- Carries a tape picker on its rail. Datum: x from the sleeve's mouth, y down from its underside, z from its flank.
- Rail: along z, middle x 104, top y 20.5, vee edges y 24.5 and 36 apart; central rack, module 0.8, pitch line y 17.8. Tipping moment 2.9 N m.
- Four shoes: seats y 19.5, screws x 78.5 and 129.5, z 11.5 and 47.5. Rear heels end at x 135.5; M3 screws at y 24.5 push the front ones.
- Pinion shaft: y 9, z 39.5, two flanged bearings 10 x 4; pinion 19.2 across at x 104.
- Motor plate: x 146.5 to 149, 14.1 bore on the shaft's axis; screws y 7, z 8 and 54; peg hole y 7, z 17.
- Sleeve: key 2.4 wide and 2 high at x 104, z 14.5 to 26; screw x 62, y 5.5, along z into a lug whose face is at z 25.5.
- Brake lever: 1.2 thick, z 54.5, 3 mm pin at x 124, y 14.5; exits forward. Solenoid above, x 81, screws 13 apart; its plunger, inside a 7.6 mm spring, comes down through the foot.
- Reflective switch (home sensor): screw x 92, z 18, seat y 11; 2.1 peg hole z 27, its face y 8. The plug on its lead, 7.9 x 4.5, passes up through the foot.
- Screws: thread-forming 2.9 x 9.5, but for the M3 ones and the solenoid's M2.
- 6,000 a year.

Pinion, rail and belt all depend on where the shaft runs, so both its bearings belong in one piece. I mould the foot in PBT with 30% glass, which is stiff and keeps its size, and ream both seats to 9.97 mm in line for a press fit.

It is a tray with 2.5 mm walls, open toward the rail, with the two walls that cross the rail cut down to clear it. The shoes sit on ribbed bosses. The rear wall is the fence for two of them; lugs on the front wall, tapped M3 over 6 mm, hold the screws that set the others.

The rear bearing's boss runs on as a 14 mm pilot for the motor plate, and a 3 mm peg clocks it. This ties the belt's centres to the shaft directly. A cradle holds the pinion's hub while the shaft is pushed in. Two gusseted ribs, 1.8 mm apart, guide the brake lever and carry its pin.

The model, in build123d:

```python
"""Foot. A tray that straddles the rail, open toward it; it holds both bearings of the pinion shaft.
x and z are the brief's; y is 130 more, so the sleeve's underside lies at y = 130."""

from build123d import *

WALL = 2.5
DRAFT = 0.5
INSIDE_R = 0.7
BOSS_D = 6.4
PILOT_D = 2.4
CLEAR_D = 3.2
CORE_STOCK = 0.5
LEAD_IN = 0.3
DOWEL_D, DOWEL_L, DOWEL_PLAY = 3, 2.2, 0.1  # the moulded peg that clocks the motor plate; the play is for the sleeve's key
SENSOR_PEG_D, SENSOR_PEG_L, SENSOR_POST_D = 2, 1.5, 3.4  # a peg beside its screw keeps the reflective switch from turning
SEAM = 14.5
HEIGHT = 130
KEY_W = 2.4
KEY_TOP = 26
FOOT_LUG = (62, 135.5)
CHANNEL_LUG_TOP = 25.5
PLATE_X = 146.5
PLATE_T = 2.5
PLATE_BACK = PLATE_X + PLATE_T
FOOT_DOWEL = (137, 17)
SET_SCREW_D = 3
BEARING_W = 4
BEARING_FLANGE = (11.6, 0.8)
FOOT_SEAT_D = 9.97
PIN_D = 3
FOOT_X, FOOT_Z, FOOT_SEAT = (69, 138), 62, 149.5
RAIL_X, RAIL_W, VEE_Y, VEE, RAIL_TOP, RACK_WAY = 104, 36, 154.5, 3, 150.5, (16, 146.3)
SHOE_Z = (11.5, 47.5)
SHOE_SCREW = 7.5
SHOE_PLAY = 0.02
SET_LUG_D = 7
SET_LUG_L = 6
FOOT_SCREWS, EAR_W, PILOT_BOSS_D = [(137, 8), (137, 54)], 10, 14
PINION_AT = (139, 39.5)
PINION_FACE = 8
PINION_HUB = (10, 7)
CRADLE_X = 112
SPOT_FACE = 0.3
HOME_SENSOR, HOME_PEG, HOME_LEAD_HOLE = (92, 139, 18), 9, (93.2, 44.5)
LEVER_AT = (124, 144.5)
LEVER_Z = 54.5
LEVER_T = 1.2
LEVER_PLAY = 0.3
PAD_ARM = 10
BRAKE_PAD = (7, 6, 4.8)
PAD_WEAR = 0.7
SOLENOID_X = 81
SOLENOID_HOLES = 13
BRAKE_SPRING_D = 7.6
FRONT_BEARING_X = FOOT_X[0] + SPOT_FACE - BEARING_FLANGE[1]
FOOT_SEATS = [(FOOT_X[0] + SPOT_FACE, 1), (PLATE_BACK, -1)]  # mouth, way in
PINION_X = (RAIL_X - PINION_FACE / 2, RAIL_X + PINION_FACE / 2 + PINION_HUB[1])
SHOE_REACH = RAIL_W / 2 + SHOE_PLAY
SHOE_SCREWS = [(RAIL_X + side * (SHOE_REACH + SHOE_SCREW), z) for side in (-1, 1) for z in SHOE_Z]
ADJUSTERS, SET_LUG_X = [(VEE_Y, z) for z in SHOE_Z], FOOT_X[0] + WALL - SET_LUG_L
PAD_BACK = RAIL_TOP + PAD_WEAR - BRAKE_PAD[2]


def oblong(u0, u1, v0, v1, radius=0):
    with BuildSketch() as sketch:
        with Locations(((u0 + u1) / 2, (v0 + v1) / 2)):
            Rectangle(abs(u1 - u0), abs(v1 - v0))
        if radius:
            fillet(sketch.vertices(), radius)
    return sketch.sketch


def discs(d, *centres):
    with BuildSketch() as sketch:
        with Locations(*(centres or [(0, 0)])):
            Circle(d / 2)
    return sketch.sketch


def prism(sketch, axis, start, end, angle=0):
    """The sketch drawn out along x (it lies in y, z), y (in x, z) or z (in x, y); it narrows from start to end by the draft angle."""
    plane = {"x": Plane.YZ.offset(start), "y": Plane.XZ.offset(-start), "z": Plane.XY.offset(start)}[axis]
    way = Vector(*(float(axis == a) for a in "xyz")) * (1 if end > start else -1)
    with BuildPart() as feature:
        extrude(plane * sketch, amount=abs(end - start), dir=way)
    if not angle:
        return feature.part
    sides = lambda solid: [f for f in solid.faces() if abs(f.normal_at().dot(way)) < 0.5]
    return Compound([s.draft(sides(s), Plane(plane.origin, z_dir=way), angle) for s in feature.solids()])


def raise_(sketch, axis, start, end, angle=0):
    add(prism(sketch, axis, start, end, angle))


def sink(sketch, axis, start, end, angle=0):
    add(prism(sketch, axis, start, end, angle), mode=Mode.SUBTRACT)


def pocket(sketch, axis, start, end, angle):
    """A recess whose floor is rounded into its walls."""
    with BuildPart() as room:
        raise_(sketch, axis, start, end, angle)
        fillet(room.faces().sort_by(Axis((0, 0, 0), [float(axis == a) for a in "xyz"]))[-1 if end > start else 0].edges(), INSIDE_R)
    add(room.part, mode=Mode.SUBTRACT)


def pilot(centres, axis, mouth, end, d=PILOT_D):
    """Cored holes for thread-forming screws."""
    sink(discs(d + 0.05, *centres), axis, mouth, end, DRAFT)


def lead_in(centre, axis, mouth, inward, d, size=0.4):
    """A 45 degree chamfer at the mouth of a bore."""
    sink(discs(d + 2 * size, centre), axis, mouth, mouth + inward * (size + 0.1), 45)


def peg(centre, axis, root, tip, d):
    """A locating peg or spigot with a lead-in."""
    neck = tip - LEAD_IN * (1 if tip > root else -1)
    raise_(discs(d, centre), axis, root, neck)
    raise_(discs(d, centre), axis, neck, tip, 45)


def foot_pocket():
    return oblong(FOOT_X[0] + WALL, FOOT_X[1] - WALL, WALL, FOOT_Z - WALL, 1.2)


def solenoid_screws():
    return [(SOLENOID_X + side * SOLENOID_HOLES / 2, LEVER_Z) for side in (-1, 1)]


machined = True

base, fence, stock = HEIGHT + WALL, FOOT_SEAT + WALL, 0 if machined else CORE_STOCK
(pinion_y, pinion_z), (ear_x, ear_y), ear_z = PINION_AT, FOOT_LUG, CHANNEL_LUG_TOP
gap = (LEVER_Z - LEVER_T / 2 - LEVER_PLAY, LEVER_Z + LEVER_T / 2 + LEVER_PLAY)
with BuildPart() as foot:
    raise_(oblong(*FOOT_X, 0, FOOT_Z, 3), "y", HEIGHT, fence, DRAFT)
    pocket(foot_pocket(), "y", fence, base, DRAFT)
    sink(oblong(FOOT_X[0] + WALL, FOOT_X[1] - WALL, -1, FOOT_Z + 1), "y", FOOT_SEAT, fence)
    # Ribbed bosses under the four shoes, and lugs on the front fence for their adjusting screws
    for x, z in SHOE_SCREWS:
        side = 1 if x > RAIL_X else -1
        raise_(discs(BOSS_D, (x, z)), "y", base, FOOT_SEAT, DRAFT)
        raise_(oblong(RAIL_X + side * (SHOE_REACH - VEE), FOOT_X[side > 0] - side, z - 1, z + 1), "y", base, FOOT_SEAT, DRAFT)
    for mouth in (HEIGHT, FOOT_SEAT):
        pilot(SHOE_SCREWS, "y", mouth, (HEIGHT + FOOT_SEAT) / 2)
    for y, z in ADJUSTERS:
        raise_(discs(SET_LUG_D, (y, z)), "x", FOOT_X[0] + WALL, SET_LUG_X, DRAFT)
        raise_(oblong(fence - 1, y, z - SET_LUG_D / 2, z + SET_LUG_D / 2), "x", FOOT_X[0] + WALL, FOOT_X[0] + 0.3)
    sink(discs(SET_SCREW_D if machined else SET_SCREW_D - 0.8, *ADJUSTERS), "x", SET_LUG_X, FOOT_X[0] + WALL)
    # The bearings' seats; the rear one's boss is the motor plate's pilot
    raise_(oblong(FOOT_X[0] + 1, FRONT_BEARING_X + BEARING_W + 0.3, pinion_z - 7, pinion_z + 7), "y", base, pinion_y + 7, DRAFT)
    raise_(discs(PILOT_BOSS_D + 0.3, PINION_AT), "x", FOOT_X[1] - 1, PLATE_X - 0.3, DRAFT)
    peg(PINION_AT, "x", PLATE_X - 0.3, PLATE_BACK, PILOT_BOSS_D)
    sink(discs(FOOT_SEAT_D - stock, PINION_AT), "x", FOOT_X[0] - 1, FRONT_BEARING_X + BEARING_W + 1)
    sink(discs(FOOT_SEAT_D - stock, PINION_AT), "x", PLATE_BACK, FOOT_X[1] - WALL - 1, 0 if machined else DRAFT)
    sink(discs(BEARING_FLANGE[0] + 0.6, PINION_AT), "x", FOOT_X[0] - 1, FOOT_X[0] + SPOT_FACE)
    for mouth, inward in FOOT_SEATS:
        lead_in(PINION_AT, "x", mouth, inward, FOOT_SEAT_D, LEAD_IN)
    # The pinion's opening, and a cradle that holds its hub while the shaft goes in
    sink(oblong(RAIL_X - PINION_FACE / 2 - 1.5, RAIL_X + PINION_FACE / 2 + 1.5, pinion_z - 8.5, pinion_z + 8.5, 1), "y", HEIGHT, base)
    cradle = prism(oblong(CRADLE_X - 1, CRADLE_X + 1, pinion_z - 6.5, pinion_z + 6.5), "y", base, pinion_y - 2, DRAFT)
    add(cradle - prism(discs(PINION_HUB[0] + 0.7, PINION_AT), "x", *PINION_X))
    # The brake lever runs between two gusseted ribs, which are cut back over its pad, and out through the front wall
    pad_x, low_y = LEVER_AT[0] - PAD_ARM, PAD_BACK - 1.9
    for z0, z1, far in ((gap[0] - 1.8, gap[0] + 0.05, pinion_z + 8.8), (gap[1] + 1.8, gap[1] - 0.05, FOOT_Z - 1)):
        side = prism(oblong(pad_x - 3, FOOT_X[1] - 1, z0, z1), "y", base, LEVER_AT[1] + 4, DRAFT)
        add(side - prism(oblong(pad_x - 9, LEVER_AT[0] - 4, 0, FOOT_Z), "y", fence, low_y, 2))
        raise_(oblong(pad_x - 0.9, pad_x + 0.9, far, (z0 + z1) / 2), "y", base, low_y, DRAFT)
    sink(oblong(RAIL_X - RACK_WAY[0] / 2, RAIL_X + RACK_WAY[0] / 2, -1, FOOT_Z + 1), "y", fence, RACK_WAY[1], 2)
    sink(oblong(FOOT_X[0] - 1, FOOT_X[0] + WALL + 1, gap[0] - 0.15, gap[1] + 0.15), "y", fence, base + 1.5, DRAFT)
    sink(discs(PIN_D - stock, LEVER_AT), "z", gap[0] - 2, FOOT_Z)
    sink(discs(4, (SOLENOID_X, LEVER_AT[1])), "z", FOOT_Z - WALL - 1, FOOT_Z)
    sink(discs(BRAKE_SPRING_D + 0.6, (SOLENOID_X, LEVER_Z)), "y", HEIGHT, base + INSIDE_R)
    sink(discs(2.3, *solenoid_screws()), "y", HEIGHT, base)
    # The home sensor's posts and the way for its lead, which lets the plug through
    x, y, z = HOME_SENSOR
    raise_(discs(BOSS_D, (x, z)), "y", base, y + 2, DRAFT)
    pilot([(x, z)], "y", y + 2, HEIGHT + 1.5)
    raise_(discs(SENSOR_POST_D, (x, z + HOME_PEG)), "y", base, y - 1.2, DRAFT)
    peg((x, z + HOME_PEG), "y", y - 1.2, y - 1 + SENSOR_PEG_L, SENSOR_PEG_D)
    x, z = HOME_LEAD_HOLE
    sink(oblong(x - 2.7, x + 2.7, z - 4.5, z + 4.5, 0.8), "y", HEIGHT, base)
    # An ear and a keyway for the sleeve; two stubs and a peg for the motor plate
    raise_(oblong(ear_x - EAR_W / 2, FOOT_X[0] + 1, ear_z, ear_z + WALL), "y", HEIGHT, ear_y + EAR_W / 2, DRAFT)
    if machined:
        sink(discs(CLEAR_D, FOOT_LUG), "z", ear_z - 1, ear_z + WALL + 1)
    sink(oblong(RAIL_X - (KEY_W + DOWEL_PLAY) / 2, RAIL_X + (KEY_W + DOWEL_PLAY) / 2, SEAM - 1, KEY_TOP + 1, 0.5), "y", HEIGHT, base)
    raise_(discs(BOSS_D + 0.6, *FOOT_SCREWS), "x", FOOT_X[1] - 1, PLATE_X, DRAFT)
    sink(discs(PILOT_D, *FOOT_SCREWS), "x", FOOT_X[1] - 1, PLATE_X)
    raise_(discs(DOWEL_D + 1, FOOT_DOWEL), "x", FOOT_X[1] - 1, PLATE_X - 0.3, DRAFT)
    peg(FOOT_DOWEL, "x", PLATE_X - 0.3, PLATE_X + DOWEL_L, DOWEL_D)

result = foot.part
```
